Closing the rear of a servo motor, this shield carries the rear bearing and the encoder. With z rearward from its joint with the 80 mm cross-shaped housing, it enters a 73 mm bore at z = 0 and a 58 mm cover bore at z = 20, both proof against water jets; the 12 x 32 x 10 bearing lies at z = 4 to 14, loaded with 106 N radially and pushed forward with 120 N by a wave washer 2 mm high behind it. It receives four M4 tie screws to z = 10.6 (radius 41.5, from 58°), four M3 cover screws (same radius, from 32°), an M4 earth terminal from the front, and at z = 20 an encoder base with a 17.9 mm pilot, a 1.9 mm peg (radius 21.5, 30°) and three M2.5 screws (radius 22, from 60°). From the front, the motor's phase plug and the wires that loop into it reach to z = 13.4, between 100° and 150° and within radius 20.7 to 32.9; yearly need, 20,000.

Many bosses and threads at 20,000 a year point to a die casting in A380, machined at seats, joints, holes and pry slots.

Two spigots, 72.96 and 57.96 mm across and 4.5 long, centre the neighbours. Each has a 2 mm groove that squeezes a 1.5 mm O-ring by 0.35. The 32 mm bearing seat runs from z = 3 to 16, so the outer ring can slide under the washer, which rests on a 4 mm web. An 18 mm bore through the web takes the encoder's pilot, and the face round it is turned flat with the peg hole drilled in it.

Five ribs 3.4 mm wide stiffen the web. Pockets in the lobes keep the walls even. The M4 tie threads are 12 mm deep. The earth terminal gets a boss of its own, with its face at z = 7. Greased O-rings hold the joint tightly, so four pry slots, 1.7 mm deep, let a screwdriver part it.

CAD program (build123d, mm):

```python
"""Rear shield."""

from math import cos, radians, sin, sqrt, tan
from build123d import *

FRAME = 80
STOCK = 0.5  # left on cast faces that are machined
DRAFT, CORE_DRAFT = 1, 3
PITCH = {2: 0.4, 2.5: 0.45, 3: 0.5, 4: 0.7}
GROOVE_W = 2
GROOVE_DEPTH = 1.15
SPIGOT_L, SPIGOT_PLAY, GROOVE_LAND = 4.5, 0.04, 1
CROSS_W, CROSS_EDGE_R, CROSS_ROOT, CROSS_ROOT_R = 51, 3.5, 4.5, 4
REAR_AT = 69
COVER_AT = 89
REAR_L = COVER_AT - REAR_AT
TIE_R = 41.5
TIE_ANGLE = 58
TIE_THREAD = (4, 12)
PRY_FROM, PRY_DEPTH, PRY_L, PRY_R = 17, 1.7, 3.5, 2.2
REAR_BORE_D = 73
REAR_BEARING, REAR_BEARING_AT = (12, 32, 10), 73  # 6201, greased, with non-contact seals, floating
WAVE_AT, WAVE_H = REAR_BEARING_AT + REAR_BEARING[2], 2  # fitted; free height 2.8: its 120 N outdo the rated thrust of 98 N
REAR_RIB_ANGLES = (30, 90, 180, 240, 300)  # the phase wires loop in the wide bay after the second
EARTH_R = 26.5
EARTH_ANGLE = REAR_RIB_ANGLES[0]
EARTH_Z = 7
EARTH_THREAD = (4, 8)
BODY_PILOT_D = 18
BODY_PIN_R = 21.5
BODY_PIN_ANGLES = (30, 240)
BODY_PIN_HOLE_D = 2
BODY_PIN_DEPTH = 3
BOARD_SCREW_R = 22
BOARD_SCREW_ANGLE = 60
BOARD_THREAD = (2.5, 6)
COVER_BORE_D = 58
COVER_SCREW_ANGLE = 90 - TIE_ANGLE
COVER_THREAD = (3, 7.5)


def polar(radius, angle):
    return radius * cos(radians(angle)), radius * sin(radians(angle))


def circle_of(radius, count, start=0):
    return [polar(radius, start + 360 * k / count) for k in range(count)]


def turned_by(point, angle):
    c, s = polar(1, angle)
    return (point[0] * c - point[1] * s, point[0] * s + point[1] * c, *point[2:])


TIE_HOLES = circle_of(TIE_R, 4, TIE_ANGLE)
COVER_HOLES = circle_of(TIE_R, 4, COVER_SCREW_ANGLE)
BOARD_HOLES = circle_of(BOARD_SCREW_R, 3, BOARD_SCREW_ANGLE)
BODY_PINS = [polar(BODY_PIN_R, angle) for angle in BODY_PIN_ANGLES]
EARTH_HOLE = polar(EARTH_R, EARTH_ANGLE)


def outline(corners):
    """A face through (x, y) corners; a third number rounds that corner."""
    with BuildSketch() as sketch:
        Polygon(*[c[:2] for c in corners], align=None)
        for x, y, radius in (c for c in corners if len(c) == 3):
            fillet(sketch.vertices().sort_by_distance((x, y, 0))[0], radius)
    return sketch.sketch


def upright(corners):
    """The same in the x-z plane: a half section to revolve, or a side view to extrude."""
    return Plane.XZ * outline(corners)


def oblong(x0, x1, y0, y1, radius=0):
    return [(x, y, radius) if radius else (x, y) for x, y in ((x0, y0), (x1, y0), (x1, y1), (x0, y1))]


def drill_depth(size, depth):
    """To the point of the tap drill, under a thread of that depth."""
    return depth + 2.5 * PITCH[size] + 0.18 * (size - PITCH[size])


def tapped_hole(size, depth):
    """A blind thread from z = 0 downward, with its drilled run-out."""
    core, point = (size - PITCH[size]) / 2, drill_depth(size, depth)
    with BuildPart() as hole:
        revolve(upright([(0, 0), (size / 2, 0), (size / 2, -depth), (core, -depth), (core, 0.36 * core - point), (0, -point)]), Axis.Z)
    return hole.part


def drilled_hole(size, depth):
    """A blind hole from z = 0 down to the drill's point."""
    with BuildPart() as hole:
        revolve(upright([(0, 0), (size / 2, 0), (size / 2, 0.18 * size - depth), (0, -depth)]), Axis.Z)
    return hole.part


def spigot(bore, face, way):
    """A spigot for that bore, from its chamfered tip to its shoulder and out over the joint face."""
    r, tip = (bore - SPIGOT_PLAY) / 2, face + way * SPIGOT_L
    return [(r - 0.4, tip), (r, tip - way * 0.5), (r, face), (48, face)]


def spigot_groove(bore, face, way):
    """Root radius and flanks of the spigot's O-ring groove."""
    return (bore / 2 - GROOVE_DEPTH, *sorted((face + way * GROOVE_LAND, face + way * (GROOVE_LAND + GROOVE_W))))


def spigot_waste(bore, face, way):
    """What the lathe takes off round a spigot."""
    line, (root, z0, z1) = spigot(bore, face, way), spigot_groove(bore, face, way)
    with BuildPart() as waste:
        revolve(upright([*line, (line[-1][0], line[0][1])]), Axis.Z)
        revolve(upright(oblong(root, bore / 2, z0, z1)), Axis.Z)
    return waste.part


REAR_SPIGOT = (REAR_BORE_D, 0, -1)
COVER_SPIGOT = (COVER_BORE_D, REAR_L, 1)
CROSS = [turned_by(corner, angle) for angle in (0, 90, 180, 270) for corner in
         ((FRAME / 2, CROSS_W / 2, CROSS_EDGE_R), (CROSS_W / 2 + CROSS_ROOT, CROSS_W / 2, CROSS_ROOT_R),
          (CROSS_W / 2, CROSS_W / 2 + CROSS_ROOT, CROSS_ROOT_R), (CROSS_W / 2, FRAME / 2, CROSS_EDGE_R))]
REAR_SEAT_R = REAR_BEARING[1] / 2


def lobe_cores(face, depth, inner, start, screw_angle):
    """Cored pockets in the cross's eight lobes: a narrow one beside each screw, a wide one in each lobe without"""
    with BuildPart() as pair:
        for steep in (False, True):
            reach = 17.5 if steep == (screw_angle > 45) else 23.4
            for z, inset in ((face, 0), (face + depth, abs(depth) * tan(radians(2 * DRAFT)))):
                wall, near, far = FRAME / 2 - 1.8 - inset, start + inset, reach - inset
                corners = [(wall, near, 0.4), (wall, far, 1), (sqrt((inner + inset) ** 2 - far ** 2), far, 0.8), (sqrt((inner + inset) ** 2 - near ** 2), near, 0.4)]
                with BuildSketch(Plane.XY.offset(z)):
                    add(outline([(y, x, r) if steep else (x, y, r) for x, y, r in corners]))
            loft(ruled=True)
    with BuildPart() as cores, PolarLocations(0, 4):
        add(pair.part)
    return cores.part


REAR_HUB_Z, REAR_WEB_Z = REAR_BEARING_AT - REAR_AT - 1, WAVE_AT + WAVE_H - REAR_AT
REAR_BORE = [(REAR_SEAT_R + 0.5, REAR_HUB_Z), (REAR_SEAT_R, REAR_HUB_Z + 0.8), (REAR_SEAT_R, REAR_WEB_Z),
             (BODY_PILOT_D / 2, REAR_WEB_Z), (BODY_PILOT_D / 2, REAR_L + 1.5)]
ENCODER_SEAT = [(25.8, REAR_L + SPIGOT_L), (25.5, REAR_L + SPIGOT_L - 0.3), (25.5, REAR_L),
                (BODY_PILOT_D / 2 + 0.4, REAR_L), (BODY_PILOT_D / 2 - 0.4, REAR_L - 0.8)]


def rear_shield_cores():
    """What the die's front half cores out of the joint face: lobe pockets, and leads for the tap drill"""
    with BuildPart() as cores:
        add(lobe_cores(-STOCK, 9.5, 37.9, 10.5, TIE_ANGLE))
        with BuildSketch(Plane.XY.offset(-STOCK)), Locations(TIE_HOLES):
            Circle(1.55)
        extrude(amount=9.5, taper=2 * DRAFT)
    return cores.part


def rear_shield_casting():
    rim, back, tip = 33.8, REAR_L + STOCK, REAR_L + SPIGOT_L
    with BuildPart() as casting:
        extrude(Plane.XY.offset(-STOCK) * outline(CROSS), REAR_L + 2 * STOCK, taper=DRAFT)
        Hole(rim + 1)
        # both spigots, web and bearing hub
        revolve(upright([
            (rim, -SPIGOT_L), (REAR_BORE_D / 2 + 0.4, -SPIGOT_L), (REAR_BORE_D / 2 + 0.6, -STOCK), (REAR_BORE_D / 2, back),
            (COVER_BORE_D / 2 + 0.6, back, 0.8), (COVER_BORE_D / 2 + 0.4, tip), (25.1, tip), (24.8, back, 0.8),
            (BODY_PILOT_D / 2 - 0.7, back), (BODY_PILOT_D / 2 - 0.35, REAR_WEB_Z - STOCK), (REAR_SEAT_R - 0.85, REAR_WEB_Z - STOCK, 0.8),
            (REAR_SEAT_R - 0.3, REAR_HUB_Z), (REAR_SEAT_R + 3.4, REAR_HUB_Z), (REAR_SEAT_R + 4, REAR_WEB_Z, 1.5),
            (rim - 0.8, REAR_WEB_Z, 1.5)]), Axis.Z)
        root = Plane.XY.offset(REAR_WEB_Z + 1)
        with BuildSketch(root):  # ribs, and bosses for the encoder screws
            with Locations([Rot(0, 0, angle) * Pos(26.5, 0) for angle in REAR_RIB_ANGLES]):
                Rectangle(16, 3.4)
        extrude(amount=-8, taper=CORE_DRAFT)
        fillet(casting.edges(Select.NEW), 0.8)
        with BuildSketch(root), PolarLocations(BOARD_SCREW_R - 1, 3, BOARD_SCREW_ANGLE):
            SlotCenterToCenter(2, 6.6)
        extrude(amount=-8.5, taper=CORE_DRAFT)
        with BuildSketch(root), Locations(EARTH_HOLE):  # earth boss
            Circle(4.7)
        extrude(amount=EARTH_Z - REAR_WEB_Z - 1, taper=CORE_DRAFT)
        add(rear_shield_cores(), mode=Mode.SUBTRACT)
        add(lobe_cores(back, -5, 37, 9, COVER_SCREW_ANGLE), mode=Mode.SUBTRACT)
    return casting.part


with BuildPart() as shield:
    add(rear_shield_casting())
    add(spigot_waste(*REAR_SPIGOT), mode=Mode.SUBTRACT)
    add(spigot_waste(*COVER_SPIGOT), mode=Mode.SUBTRACT)
    for bore in (REAR_BORE, ENCODER_SEAT):
        revolve(upright([(0, bore[0][1]), *bore, (0, bore[-1][1])]), Axis.Z, mode=Mode.SUBTRACT)
    with BuildSketch(), PolarLocations(0, 4):  # pry slots
        add(outline(oblong(PRY_FROM, FRAME / 2, FRAME / 2 - PRY_DEPTH, FRAME / 2 + 5, PRY_R)))
    extrude(amount=PRY_L, mode=Mode.SUBTRACT)
    with Locations(TIE_HOLES):
        add(tapped_hole(*TIE_THREAD), rotation=(180, 0, 0), mode=Mode.SUBTRACT)
    with Locations((*EARTH_HOLE, EARTH_Z)):
        add(tapped_hole(*EARTH_THREAD), rotation=(180, 0, 0), mode=Mode.SUBTRACT)
    with Locations([(x, y, REAR_L) for x, y in COVER_HOLES]):
        add(tapped_hole(*COVER_THREAD), mode=Mode.SUBTRACT)
    with Locations([(x, y, REAR_L) for x, y in BOARD_HOLES]):
        add(tapped_hole(*BOARD_THREAD), mode=Mode.SUBTRACT)
    with Locations((*BODY_PINS[0], REAR_L)):
        add(drilled_hole(BODY_PIN_HOLE_D, BODY_PIN_DEPTH), mode=Mode.SUBTRACT)

result = shield.part
```
